We need a piece that takes the torque of a gearmotor's shaft into a plastic robot wheel. All distances run outwards along the axle from the gearmotor's face.

- Shaft: 4 mm across, ends at 14.5. A flat, leaving 3.5 mm, runs from 4.5 to the end.
- Gearmotor boss: 7 mm across, up to 2.5; it stands still.
- Two fixed screw heads: up to 4.3, nowhere closer than 5.7 mm to the axis.
- Wheel: a hexagonal socket, 6.7 mm across flats, from 13.15 to a floor at 23.15. Beyond it an M3 x 8 screw comes in from outside through a 2 mm web and pulls the wheel home.

Stall torque is 0.93 N·m, in both directions, and the wheel carries up to 20 N at 21 mm. The wheel comes off often; this piece stays on the shaft but must be removable. 8,000 a year, indoors.

Everything lies on one axis, so this is a bar part: turned brass, which cuts fast and takes small threads cleanly, with a milled hexagon.

It is 20 mm long and starts at 3.15, 0.65 mm clear of the boss. The round end is 10 mm across and passes inside the screw heads. Its 3 mm wall gives an M3 set screw, 5 mm from the end, enough thread. At stall the flat pushes on the edge of the screw's 2 mm tip with 0.93 N·m / 1 mm = 930 N, which that thread holds.

The hexagon is 6.6 mm across flats, 0.1 mm less than the socket, so the wheel slides on by hand. It is 10.5 mm long against a 10 mm socket, so its end meets the socket's floor before the shoulder touches. The 4 mm bore runs 0.8 mm past the shaft, and an M3 thread fills the rest. Both entries are chamfered.

The part in build123d (millimetres):

```python
"""Coupling. Its bore opens at z = 0; the set screw stands on +y."""

import math
from build123d import *

WIDTH = 255  # over the wheels
WHEEL_W = 30.5
SHEET = 1.9  # deck and brackets, the stock gauge for 2 mm
M3 = 3
LEAD_IN = 0.3
POINT = 31  # slope of a 118 degree drill's lips
BRACKET_Y = 93  # outer face
SOCKET_AF = 6.7
SOCKET_FLOOR_Z = 2
DRAFT = 1
SLIP = 0.1  # play of pieces that are pushed together by hand
SHAFT_D = 4
SHAFT_L = 14.5
COUPLING_D, COUPLING_L, HEX_L = 10, 20, 10.5
HEX_AF = SOCKET_AF - SLIP
SET_SCREW_Z = 5
REAM_ROOM = 0.8  # beyond the shaft's end
FACE_Y = BRACKET_Y - SHEET
WHEEL_Z = (WIDTH - WHEEL_W) / 2 - FACE_Y  # middle of the wheel, from the gearbox's face
COUPLING_Z = WHEEL_Z + SOCKET_FLOOR_Z - COUPLING_L
LOW = Align.CENTER, Align.CENTER, Align.MIN


def lean(height, degrees=DRAFT):
    """How far a drafted wall moves over its height."""
    return height * math.tan(math.radians(degrees))


bore_l = SHAFT_L - COUPLING_Z
with BuildPart() as coupling:
    Cylinder(COUPLING_D / 2, COUPLING_L - HEX_L, align=LOW)
    chamfer(coupling.edges().filter_by(GeomType.CIRCLE), LEAD_IN)
    with BuildSketch(Plane.XY.offset(COUPLING_L - HEX_L)):
        RegularPolygon(HEX_AF / 2, 6, major_radius=False)
    extrude(amount=HEX_L)
    with BuildSketch(Plane.XZ):  # bore with its lead-in and drill point, thread for the wheel screw, lead-in of the hexagon
        Polygon((0, 0), (SHAFT_D / 2 + LEAD_IN, 0), (SHAFT_D / 2, LEAD_IN), (SHAFT_D / 2, bore_l + REAM_ROOM),
                (M3 / 2, bore_l + REAM_ROOM + lean((SHAFT_D - M3) / 2, POINT)), (M3 / 2, COUPLING_L), (0, COUPLING_L), align=None)
        Polygon((HEX_AF / 2 - LEAD_IN, COUPLING_L), (HEX_AF / 2 + 1, COUPLING_L - 1 - LEAD_IN), (HEX_AF / 2 + 1, COUPLING_L), align=None)
    revolve(axis=Axis.Z, mode=Mode.SUBTRACT)
    with Locations(Pos(Z=SET_SCREW_Z) * Rot(X=-90)):
        Cylinder(M3 / 2, COUPLING_D, align=LOW, mode=Mode.SUBTRACT)

result = coupling.part
```
